Two torsion springs sit side by side on the hip axis of a kicking toy, and need a core that keeps their coils centred and away from a gear. Along the axis, from the robot's middle, the coils fill x = -9.0 to -2.0 mm and are 8.9 mm inside at their tightest; the gear's back sweeps past within 2 mm of the axis at x = -0.7 mm, and a pin on it passes 7 mm from the axis. The core sits fast on the end of a 2 mm steel pin, which comes from the gear's side, has a 2.06 mm knurl and ends at x = -4.6 mm, and it supports that pin on a fixed 5 mm stub whose tip is at x = -6.2 mm and whose root is in a wall at x = -9.8 mm. It turns 50° to and fro with every kick, with about 7 N sideways on the stub and no grease; yearly need 100,000.

The core has to grip a pin at one end and run on a stub at the other. Acetal does both: it yields enough for a press fit, and slides dry.

The barrel is 8.2 mm thick, which leaves 0.7 mm inside the tightest coil, so the springs never clamp it. A flange 11.2 mm across and 0.8 mm thick closes the gear's side. It is larger than the coils, stops 0.5 mm short of the gear, and stays inside the path of the gear's pin.

The pin is pressed 3.4 mm deep into a blind 1.97 mm bore. From the other end a 5.2 mm cup runs 3.4 mm over the stub; even if only half of that length bears, 7 N on 5 × 1.7 mm is 0.8 MPa. A floor of 1.2 mm separates the two bores. All diameters lie on one axis, so a simple mould with two core pins forms the piece.

The part in FreeCAD (millimetres):

```python
"""Spring arbor. Pressed home on the hip pin, it carries both springs and keeps them off the cam gear. Its cup runs on the fixed stub. Here z is the brief's x: it runs along the hip axis, from the robot's middle."""

import math
import FreeCAD as App
import Part
from FreeCAD import Vector

RIB_DRAFT = 0.6
PLAY = 0.2  # between mouldings that lie side by side
KNURL_BORE = 1.97
HIP_PIN_LONG = 14
HIP_PIN_END = 9.4
ARBOR_D, ARBOR_X, ARBOR_FLANGE, STUB_D, STUB_X = 8.2, (-9.6, -1.2), 0.9, 5, 6.2


def slope(height, angle):
    return abs(height) * math.tan(math.radians(angle))


def bore(mouth, end, d, lead, draft=0):
    """A pin hole with a lead-in at its mouth."""
    way = Vector(0, 0, math.copysign(1, end - mouth))
    start = Vector(0, 0, mouth)
    depth = abs(end - mouth)
    foot = d / 2 - slope(depth, draft)
    entry = Part.makeCone(d / 2 + lead, d / 2, lead, start, way)
    if draft:
        hole = Part.makeCone(d / 2, foot, depth - lead, start + way * lead, way)
    else:
        hole = Part.makeCylinder(d / 2, depth - lead, start + way * lead, way)
    return entry.fuse(hole)


(end, face), r = ARBOR_X, ARBOR_D / 2
shoulder = face - ARBOR_FLANGE + 0.1

arbor = Part.makeCone(r - 0.1, r, shoulder - end, Vector(0, 0, end))
rim = [e for e in arbor.Edges if abs(e.CenterOfMass.z - end) < 1e-4]
arbor = arbor.makeFillet(0.4, rim)
flange = Part.makeCylinder(r + 1.5, face - shoulder, Vector(0, 0, shoulder))
arbor = arbor.fuse(flange).removeSplitter()

arbor = arbor.cut(bore(face, HIP_PIN_END - HIP_PIN_LONG, KNURL_BORE, lead=0.15))
arbor = arbor.cut(bore(end, 0.4 - STUB_X, STUB_D + PLAY, lead=0.4, draft=RIB_DRAFT))

result = arbor.removeSplitter()
Part.show(result)
```
